- Fixed pivot on the driven side of a tilting camera head: the head turns on it, and a worm wheel clamped to it gives the motor its hold.
- Datum: distance x from the head's middle, in mm.
- Cheek: 18 bore from x = 55, 6.3 deep, with an M4 set screw at x = 59.
- Two O-rings, 14 bore, at x = 48.9 and 52.2, turn round it.
- Bearing 6801 (12 x 21 x 5): x = 41 to 46, with a 0.5 shim inboard.
- Slip clutch, x = 40.5 down to 30.3: plate, bronze wheel, plate and disc spring, all with 12 bores. The plates must not turn on the pivot. A 3 mm M12 x 1 nut holds 700 N on them.
- Magnet, 6 across and 2.5 thick, at the inner end, facing an angle sensor whose board stands at x = 25.
- Torque: 2 N m.
- Sewer water outside the seals.
- 300 a year.

Everything sits on one stepped shaft, with the diameters rising outward so that everything but the cheek slides on from the inner end. It is 12 mm for clutch and bearing, 14 mm for the seals and 18 mm in the cheek. The step at x = 46 is the shoulder for the bearing's inner ring. The shaft is turned from bar in two chuckings, and its flats are milled.

Stainless 316 gives the O-rings a surface that does not rust. It is also non-magnetic, so it does not short the magnet's field. The magnet lies in a pocket 3 mm deep, and the end at x = 26.7 stays 1.7 mm off the sensor's board.

A flat 1.5 mm deep, from the inner end to just short of the bearing, keys both clutch plates. The wheel's round bore ignores it and can slip.

In the cheek, the set screw bears on a flat 1 mm deep. With 1 kN on it, friction resists 0.15 x 1,000 x (8 + 9) mm = 2.5 N m, a modest margin over 2.

CAD program (CadQuery, mm):

```python
"""Drive trunnion, drawn upright: z here is the brief's x, the distance from the head's middle."""

import cadquery as cq

CHEEK_X = 55
JOURNAL = 12
BEARING_W = 5
BEARING_X = 41
LAND_D = 14
STUB_D = 18
STUB_L = 6
FLAT_D = 1
GEAR_W = 6
GEAR_X = 36
CLUTCH_T = 1.5
KEY_FLAT = 1.5
SPRING_H = 1.2
NUT_T = 3
NUT_X = GEAR_X - GEAR_W / 2 - CLUTCH_T - SPRING_H

LAND_X = BEARING_X + BEARING_W
DRIVE_END = NUT_X - NUT_T - 0.6
MAGNET = (6, 2.5)


def turned(diameter, z0, z1):
    return cq.Workplane("XY", origin=(0, 0, z0)).circle(diameter / 2).extrude(z1 - z0)


def flat(depth_y, z0, z1):
    """Cutter for everything beyond y = depth_y between two heights."""
    return (
        cq.Workplane("XY")
        .box(2 * STUB_D, STUB_D, z1 - z0, centered=(True, False, False))
        .translate((0, depth_y, z0))
    )


journal = turned(JOURNAL, DRIVE_END, LAND_X).faces("<Z").chamfer(0.6)
land = turned(LAND_D, LAND_X, CHEEK_X).faces("<Z").chamfer(0.3)
stub = turned(STUB_D - 0.04, CHEEK_X, CHEEK_X + STUB_L).faces(">Z").chamfer(0.4)

trunnion = (
    journal.union(land)
    .union(stub)
    .cut(turned(MAGNET[0] + 0.1, DRIVE_END, DRIVE_END + 3))
    .cut(flat(STUB_D / 2 - FLAT_D, CHEEK_X, CHEEK_X + STUB_L))  # for the cheek's set screw
    .cut(flat(JOURNAL / 2 - KEY_FLAT, DRIVE_END, BEARING_X - 0.2))  # keys the clutch plates
)

result = trunnion
```
